Each end of a model aircraft's film-covered tailplane has to be closed. Distances run aft from the leading edge: a 9.5 mm nose dowel at 5 mm, two 8 mm spar tubes at 39 and 121 mm, and a 6 mm hinge strip from 146.3 to 152.3 mm all end against the closing piece, on the mid-plane. The 0.1 mm film wraps round it in a symmetrical section with a 5 mm nose radius, 27.7 mm thick from 61 to 113 mm and 22.4 mm at the rear. It meets the pull of the shrunk film, knocks in the van and wet grass. Four are used a year.

The dowel, tubes and strip all stop at this piece, so it can be a plain solid rib with no holes. The dowel and the strip are glued to its inner face.

It is laser-cut from 2 mm plywood, which keeps its edge under the film's pull and takes knocks better than bare foam. The outline follows the film's section 0.2 mm inside, half for the film and half for glue. That makes it 152.1 mm long and 27.3 mm high at most.

The 2 mm edge is also the land to which the film is glued at the end of the tailplane. The rear is cut square, level with the rear face of the hinge strip, so the elevator's gap stays even out to the tip. The outer face is left in view, so it is painted, which also seals the wood.

The part in OpenSCAD (millimetres):

```openscad
// Tailplane tip.
//
// x runs forward, and the film's leading edge lies at x = -854, so a place d aft of it is at x = -854 - d.
// z is up from the mid-plane, and the plywood's thickness is centred on y = 0.

$fn = 720;

GLUE = 0.1;  // bond line
THIN_PLY = 2;
HINGE_GAP = 1.7;
FILM = 0.1;  // polyester covering, glued to the closed frame and shrunk taut
FILM_IN = FILM + GLUE;
TAIL_X = -854;
ELEVATOR_X = -1008;
TAIL_NOSE = [[5, 55], [40, 27], [300, 8]];
TAIL_FLAT = 52;
TAIL_TAPER = [200, 5];

// The points of a run of tangent lines and arcs, each step a length or [radius, degrees to the left], moved to the left by inset.
function trace(start, heading, steps, inset = 0, i = 0) =
    i == len(steps) ? [start + inset * [-sin(heading), cos(heading)]] :
    let (
        step = steps[i],
        arc = is_list(step),
        r = arc ? step[0] : 0,
        turn = arc ? step[1] : 0,
        centre = start + r * [-sin(heading), cos(heading)],
        n = arc ? ceil(turn * $fn / 360) : 1,
        end = arc
            ? centre + r * [sin(heading + turn), -cos(heading + turn)]
            : start + step * [cos(heading), sin(heading)]
    )
    concat(
        [for (k = [0 : n - 1])
            let (a = heading + turn * k / n)
            centre + (r - inset) * [sin(a), -cos(a)]],
        trace(end, heading + turn, steps, inset, i + 1)
    );

nose = trace([0, 0], 90, TAIL_NOSE);
NOSE_RUN = nose[len(nose) - 1][0];
TAIL_HALF = nose[len(nose) - 1][1];
TAPER_X = TAIL_X + NOSE_RUN - TAIL_FLAT - TAIL_TAPER[0] * sin(TAIL_TAPER[1]);
TAPER_HALF = TAIL_HALF - TAIL_TAPER[0] * (1 - cos(TAIL_TAPER[1]));
TAIL_REAR = ELEVATOR_X + HINGE_GAP;

module tail_section(rear, inset = 0) {
    straight = (TAPER_X - rear + inset * sin(TAIL_TAPER[1])) / cos(TAIL_TAPER[1]);
    start = [TAPER_X - straight * cos(TAIL_TAPER[1]), straight * sin(TAIL_TAPER[1]) - TAPER_HALF];
    half = [straight, TAIL_TAPER, TAIL_FLAT, TAIL_NOSE[2], TAIL_NOSE[1]];
    steps = concat(
        half,
        [[TAIL_NOSE[0][0], 2 * TAIL_NOSE[0][1]]],
        [for (i = [len(half) - 1 : -1 : 0]) half[i]]
    );
    polygon(trace(start, -TAIL_TAPER[1], steps, inset));
}

module rib() {
    rotate([90, 0, 0])
        linear_extrude(THIN_PLY, center = true)
            tail_section(TAIL_REAR, FILM_IN);
}

rib();
```
